The front cover of a plastic tub comes off so that the motor's brushes can be changed. One of these parts at each end of the cover gives the fixing screws something to hold in. 400 a year.

- Datum: the corner between the cover's rear face and the tub's side wall, 30 mm above the tub's underside.
- The cover is a 6 mm polypropylene sheet that weighs 0.12 kg. The part stays on its rear face for good.
- M4 x 16 screws come from outside through the 6 mm side wall. Their axes lie 26 mm behind the cover, 10 and 38 mm above the datum.
- A curb on the tub's floor ends 4 mm below the datum. The tub's walls end 65 mm above it.
- The motor comes within 20 mm of the side wall.
- The same part must fit left and right.
- The screws are undone at every brush change. Splashes are possible.

The cover's own edge is only 6 mm thick and the screws lie 26 mm behind it, so the thread needs a block that reaches back along the side wall. I saw it from 12 mm polypropylene, which can be welded to the cover with hot air.

The block is 34 mm deep and 48 mm high. That leaves 8 mm of material behind the screws' axes and 10 mm above and below them. With the 6 mm wall under its head, a 16 mm screw enters by 10 mm, or 2.5 times its diameter. This suits a thread in soft plastic that carries little more than a 0.12 kg cover. The 12 mm thickness also stays clear of the motor, 20 mm from the wall.

Both M4 holes are tapped right through, so the same block serves at either end of the cover. Two screws, 28 mm apart, keep the cover from tilting.

CAD program (CadQuery, mm):

```python
"""Tub cleat. Origin at the block's foot on the cover's rear face, in the middle of the thickness:
6 mm inward from the datum at the side wall. y points back from the cover, z up."""

import cadquery as cq

THICK, THIN = 12, 6  # polypropylene sheet
COVER_CLEAT = (34, 48)
COVER_CLEAT_Z = 788
TUB_COVER_SCREW_Y, TUB_COVER_SCREW_Z = 32, (798, 826)

cleat = (
    cq.Workplane("YZ", origin=(-THICK / 2, 0, 0))
    .rect(*COVER_CLEAT, centered=False)
    .pushPoints([(TUB_COVER_SCREW_Y - THIN, z - COVER_CLEAT_Z) for z in TUB_COVER_SCREW_Z])
    .circle(4 / 2)
    .extrude(THICK)
)

result = cleat
```
